Squeezing this part opens a tamper's air valve, and letting go must leave the valve entirely free to shut. From the centre of its 8 mm pivot pin, the valve stem stands 30 mm along with its flat tip, 7 mm across, 4 mm below, needs at least 3 mm of push and resists with up to 144 N; the grip beneath has a slot 13 mm wide, with a floor 21 mm below the pin's centre from 48 to 194 mm along and another 10.5 mm below it under and behind the pin. A gloved hand presses between about 82 and 180 mm along, with up to 100 N, in rain and mud; 400 a year.

A flat profile is enough here, so the lever is laser-cut from 12 mm S235 plate. The pivot hole is drilled to 8.4 mm, the edges are tumbled for the hand, and zinc keeps off rust. The plate has 0.5 mm of play on each side in the slot.

It reaches from 14 mm behind the pin to 180 mm in front. As it tilts, it bears on the far edge of the stem's tip, 34 mm from the pin. At mid-hand, 131 mm out, the valve needs 144 × 34 / 131 = 37 N.

The underside is angled to lie flat on the slot's floor after 6.5° of swing, which pushes the stem in by nearly 4 mm. The floor then takes any harder squeeze. On release the heel lands on the other floor after 3° the other way. That leaves about 1.5 mm between lever and stem, so a stiff or dirty lever at rest can't hold the valve open.

The part in OpenSCAD (millimetres):

```openscad
/* Lever, drawn flat: the pivot pin's centre is at x = 16, y = 32; x runs along the grip and y away from it (Y and Z in the names below). */

$fn = 96;

PIVOT_Y = 16;
PIVOT_Z = 32;
HEEL_FLOOR = 21.5;
SLOT_FLOOR = 11;
VALVE_Y = 46;
LEVER_T = 12;
LEVER_HOLE_D = 8.4;
LEVER_SWING = 6.5;
STEM_TIP = 28;
LEVER_PLAY = 3;  // it can swing 1.5 clear of the stem, so it never holds the valve open

// Corners [y, radius] of an edge of the lever that lies flat on a floor of the slot at this swing.
function landing(floor, swing, corners) = [
    for (c = corners)
        [c[0], PIVOT_Z - (PIVOT_Z - floor) / cos(swing) + (c[0] - PIVOT_Y) * tan(swing), c[1]]
];

LEVER_OUTLINE = [
    each landing(HEEL_FLOOR, -LEVER_PLAY, [[2, 1], [PIVOT_Y - 6, 3]]),
    [PIVOT_Y + 8, HEEL_FLOOR + 2, 6],
    [VALVE_Y - 14, STEM_TIP, 6],
    [VALVE_Y + 10, STEM_TIP, 6],
    [70, 35, 8],
    each landing(SLOT_FLOOR, LEVER_SWING, [[82, 8], [196, 3]]),
    [193, 50, 5],
    [100, 38, 12],
    [68, 52, 8],
    [2, 40, 3]
];  // [y, z, radius], the underside first

// Arc of radius r that rounds the corner p between its neighbours a and b.
function corner_arc(a, p, b, r) =
    let (
        d = (p - a) / norm(p - a),
        e = (b - p) / norm(b - p),
        turn = atan2(cross(d, e), d * e),
        side = sign(turn),
        start = p - d * r * tan(abs(turn) / 2),
        centre = start + side * r * [-d[1], d[0]],
        from = atan2(d[1], d[0]) - side * 90,
        steps = ceil($fn * abs(turn) / 360)
    )
    [for (i = [0 : steps]) centre + r * [cos(from + turn * i / steps), sin(from + turn * i / steps)]];

module rounded_polygon(corners) {
    n = len(corners);
    xy = [for (c = corners) [c[0], c[1]]];
    polygon([
        for (i = [0 : n - 1])
            each corner_arc(xy[(i + n - 1) % n], xy[i], xy[(i + 1) % n], corners[i][2])
    ]);
}

module lever() {
    linear_extrude(height = LEVER_T)
        difference() {
            rounded_polygon(LEVER_OUTLINE);
            translate([PIVOT_Y, PIVOT_Z])
                circle(d = LEVER_HOLE_D);
        }
}

lever();
```
